- Half of the fixed waist between a toy robot's pelvis and torso; the same piece serves front and rear. 400,000 a year.
- Datum: centre line at hip height; z up, joint plane y 0, mm.
- Pelvis screws, 2 mm, along y: x ±15.2, z 11. Torso screws: x ±17.5, z 30.5. The shells leave 1.5 on each side of the joint plane for whatever they clamp.
- Pelvis opening: 30.7 wide at z 17.2, narrowing to 13.9 at z 8.45. Torso opening: 30.7 wide at z 21.6, narrowing to 12.9 at z 29.75. Their edges lean 3° inward away from the joint plane.
- Shell walls at the pelvis opening's lower edge and the torso opening's upper edge, measured on the centre line from the joint plane: pelvis front about 14 to 16; pelvis rear deeper, with a ledge round the opening from 10 back; torso front about 16.6 to 18.4; torso rear about 14.5 to 16.2.
- Four motor wires, 0.8 each, with small plugs, pass up the middle.
- Worst load: the torso is held and a foot, 135 below the datum, is pulled with 25 N, sideways or fore and aft.

No movement is asked for, so the waist can be held by the screws that close the pelvis and torso anyway. Each half has four tabs, 1.5 mm thick with 2.3 mm holes. At every screw a front and a rear tab lie back to back and fill the space between the shells.

A sideways pull gives 25 x 146 = 3,650 N mm at the pelvis screws. Over their 30.4 mm spacing that is 120 N a screw, or 60 N a tab: about 20 MPa of bearing pressure, which ABS takes. Fore and aft, the bulged upper and lower rims bear on the shells.

The torso tabs stand further out, and bend. At their screws the sideways pull gives 25 x 165.5 = 4,140 N mm, which over 35 mm is 118 N a screw, or 59 N a tab. Of this, 49 N acts across the tab, 8.4 mm from the wall, and would bend a tab as narrow as the pelvis ones, 1.5 x 5.4 mm, at about 56 MPa; ABS yields at about 40. Both torso tabs therefore widen upward to 8 mm at the wall, which brings the stress down to about 26 MPa. The fore and aft pull loads them slightly more: the rims can only push, about 16 mm from the joint plane, and the four tabs pull against them with 4,140 / 16 = 259 N, or 65 N a tab. That makes about 28 MPa, where the narrow tab would see 62.

The outline follows the two openings with 0.15 mm of play and leans 3° like their edges. It therefore slides in freely, until the tabs stop it, and draws from the mould toward the front. The wall is 1.4 mm, and half of a 9 mm wireway is left through top and bottom. Being symmetrical left to right, one mould makes both halves.

The model, in FreeCAD:

```python
"""Waist."""

import math
import FreeCAD as App
import Part
from FreeCAD import Vector

SHOULDER_Z = 196
HIP_Z = 135
SIDES = (1, -1)
DRAFT = 1
CLEAR_D = 2.3
SHUT_OFF = 3
FRONT = App.Placement(Vector(0, 0, 0), App.Rotation(Vector(0, 0, 1), Vector(-1, 0, 0), Vector(0, -1, 0), "XZY"))  # rows: z, half widths, front
OVAL_AT = (17.5, -30.5)
PELVIS_TABS = [(-15.2, 11), (15.2, 11)]
WAIST_OUTLINE = [(6.9, 8.6, 9), (15.2, 17.3, 2), (15.2, 21.5, 2), (6.4, 29.6, 2)]
WAIST = [(7, 25, 16), (12, 24, 13.8), (17, 21, 10.6), (20, 19, 9.5), (23, 21, 14), (27, 24, 16.4), (31, 26, 17.6)]
TAB_T, WIRE_WAY = 1.5, 9
TORSO_FOOT = (5.5, 29.3, 0)  # the upper edge of a torso tab runs into the waist here, which makes the tab 8 wide at the wall


def spline(points, start, end):
    """A smooth cubic curve through 13 points at even parameters, with the given derivatives at its ends."""
    poles = [points[0], points[0] + start * (1 / 3), *points[1:-1], points[-1] - end * (1 / 3), points[-1]]
    for _ in range(40):
        for k in range(2, 13):
            a, b = 1 / 4 if k == 2 else 1 / 6, 1 / 4 if k == 12 else 1 / 6
            poles[k] = (points[k - 1] - poles[k - 1] * a - poles[k + 1] * b) * (1 / (1 - a - b))
    curve = Part.BSplineCurve()
    curve.buildFromPolesMultsKnots(poles, [4] + [1] * 11 + [4], [float(k) for k in range(13)], False, 3)
    return curve.toShape()


def section(x, y0, y1, z1, n, mid, slope, shear):
    """Half an outline across X: y0 to y1 wide at height mid, up to z1. n: 2 an ellipse, 6 nearly square. Slope and shear are its draft."""
    y, half, high = (y0 + y1) / 2, (y1 - y0) / 2, z1 - mid
    lean = min(slope * abs(high), 0.6 * half)
    turns = [k * math.pi / 200 for k in range(201)]
    rise = [abs(math.sin(t)) ** (2 / n) if 0 < k < 200 else 0 for k, t in enumerate(turns)]
    fine = [(y + (half - lean * r) * math.copysign(abs(math.cos(t)) ** (2 / n), math.cos(t)), high * r) for t, r in zip(turns, rise)]
    run = [0]
    for a, b in zip(fine, fine[1:]):
        run.append(run[-1] + math.dist(a, b))
    points = [fine[0]]
    for k in range(1, 12):
        s = run[-1] * k / 12
        i = sum(r <= s for r in run) - 1
        points.append([u + (v - u) * (s - run[i]) / (run[i + 1] - run[i]) for u, v in zip(fine[i], fine[i + 1])])
    points.append(fine[-1])
    ways = [Vector(way * shear * abs(high), -lean, way * high).normalize() * (run[-1] / 12) for way in (1, -1)]
    arch = spline([Vector(x + shear * abs(v), u, mid + v) for u, v in points], *ways)
    return Part.Wire([arch, Part.LineSegment(Vector(x, y0, mid), Vector(x, y1, mid)).toShape()])


def even(rows, count):
    """Rows at even steps, on curves that pass through the given ones and never overshoot them."""
    steps = [math.hypot(b[0] - a[0], max(abs(v - u) for u, v in zip(a[1:4], b[1:4]))) for a, b in zip(rows, rows[1:])]
    rates = [[(v - u) / h for u, v in zip(a, b)] for a, b, h in zip(rows, rows[1:], steps)]
    slopes = [rates[0], *([2 * p * q / (p + q) if p * q > 0 else 0 for p, q in zip(a, b)] for a, b in zip(rates, rates[1:])), rates[-1]]
    out = []
    for i in range(count):
        s, k = i * sum(steps) / (count - 1), 0
        while k < len(steps) - 1 and s > steps[k]:
            s, k = s - steps[k], k + 1
        t, h = s / steps[k], steps[k]
        out.append([(1 + 2 * t) * (1 - t) ** 2 * a + t * (1 - t) ** 2 * h * p + t * t * (3 - 2 * t) * b + t * t * (t - 1) * h * q
                    for a, b, p, q in zip(rows[k], rows[k + 1], slopes[k], slopes[k + 1])])
    return out


def inset(rows, wall):
    """The rows of the room that a wall leaves. It runs past the seam."""
    fine, out = even(rows, 240), []
    for r in fine:
        near = [(q, math.sqrt(wall ** 2 - (q[0] - r[0]) ** 2)) for q in fine if abs(q[0] - r[0]) < wall]
        y0, y1, z1 = (way * max(way * q[i] + step for q, step in near) for i, way in ((1, 1), (2, -1), (3, -1)))
        inside = fine[0][0] + wall <= r[0] <= fine[-1][0] - wall
        if inside and y1 - y0 > 3 and z1 - r[5] > 0.5:
            out.append([r[0], y0, y1, z1, r[4], r[5] - 1])
    return out[:-4:8] + out[-1:]


def body(rows, at, wall=0, count=13):
    """Half a smooth solid through rows (x, y0, y1, z1, n, mid), on one side of its seam; with wall, the room inside it."""
    rows, slope = even(inset(rows, wall) if wall else rows, count), math.tan(math.radians(1.5 * DRAFT))
    near = [(rows[max(k - 1, 0)], rows[min(k + 1, count - 1)]) for k in range(count)]
    steep = [min(math.hypot(1, max(abs(b[1] - a[1]), abs(b[2] - a[2])) / (b[0] - a[0])), 4) for a, b in near]
    shears = [slope * (1 - 2 * k / (count - 1)) for k in range(count)]
    sections = [section(*r, slope * s, shear) for r, s, shear in zip(rows, steep, shears)]
    return Part.makeLoft(sections, True, False, False, 8).transformed(at.toMatrix())


def outline(points, y):
    """A polygon of x and z at y, whose corners are rounded by the third number of a point."""
    edges, ends = [], []
    for a, b, c in zip(points[-1:] + points[:-1], points, points[1:] + points[:1]):
        corner, r = Vector(b[0], y, b[1]), b[2]
        u, v = (Vector(a[0], y, a[1]) - corner).normalize(), (Vector(c[0], y, c[1]) - corner).normalize()
        half = math.acos(u.dot(v)) / 2
        ends.append((corner + u * (r / math.tan(half)), corner + (u + v).normalize() * (r * (1 / math.sin(half) - 1)), corner + v * (r / math.tan(half))))
    for this, after in zip(ends, ends[1:] + ends[:1]):
        if (this[0] - this[2]).Length > 1e-6:
            edges.append(Part.Arc(*this).toShape())
        edges.append(Part.LineSegment(this[2], after[0]).toShape())
    return Part.Wire(edges)


def grown(points, by):
    """The corners of a polygon whose sides move outward."""
    turn = math.copysign(1, sum(a[0] * b[1] - a[1] * b[0] for a, b in zip(points, points[1:] + points[:1])))
    out = []
    for a, b, c in zip(points[-1:] + points[:-1], points, points[1:] + points[:1]):
        u, v = Vector(b[0] - a[0], b[1] - a[1], 0).normalize(), Vector(c[0] - b[0], c[1] - b[1], 0).normalize()
        move = Vector(u.y + v.y, -u.x - v.x, 0) * (turn * by / (1 + u.dot(v)))
        r = b[2]
        out.append((b[0] + move.x, b[1] + move.y, max(r + by * turn * math.copysign(1, u.cross(v).z), 0.1) if r else 0))
    return out


def prism(points, start, end, draft):
    """A polygon, true to size at start, drawn along Y to end; it narrows by the draft on its way."""
    first = outline(points, start)
    if not draft:
        return Part.Face(first).extrude(Vector(0, end - start, 0))
    last = outline(grown(points, -abs(end - start) * math.tan(math.radians(draft))), end)
    return Part.makeLoft([first, last], True, True)


def both(points):
    """An outline from its right half."""
    return points + [(-p[0], *p[1:]) for p in reversed(points) if p[0]]


def polar(radius, angle, centre):
    return centre[0] + radius * math.cos(math.radians(angle)), centre[1] + radius * math.sin(math.radians(angle))


def lug(tip, root, radius):
    """The outline of a tab that is round about its tip."""
    turn = math.degrees(math.atan2(tip[1] - root[1], tip[0] - root[0]))
    return [polar(radius * math.sqrt(2), turn + a, tip) + (radius - 0.05,) for a in (-45, 45)] + [polar(radius, turn + a, root) + (0,) for a in (90, -90)]


def waist_skin(wall=0):
    skin = body([(z, -w, w, deep, 2.4, 0) for z, w, deep in WAIST], FRONT, wall)
    return skin.common(prism(grown(both(WAIST_OUTLINE), -wall), 0, -20, SHUT_OFF))


def make_waist():
    """One half, with tabs for the screws of pelvis and torso."""
    part = waist_skin()
    for (x, z), root, foot in ((PELVIS_TABS[1], (11.6, 14.4), None), ((OVAL_AT[0], OVAL_AT[1] + SHOULDER_Z - HIP_Z), (9.8, 25.2), TORSO_FOOT)):
        tab = lug((x, z), root, 2.7)
        tab[2] = foot or tab[2]  # the upper corner at the root
        for hand in SIDES:
            part = part.fuse(prism([(u * hand, v, r) for u, v, r in tab], 0, -TAB_T, 0)).removeSplitter()
            part = part.cut(Part.makeCylinder(CLEAR_D / 2, TAB_T, Vector(x * hand, 0, z), Vector(0, -1, 0)))
    part = part.cut(waist_skin(1.4)).cut(Part.makeCylinder(WIRE_WAY / 2, 40))
    return part.removeSplitter()


result = make_waist()
Part.show(result)
```
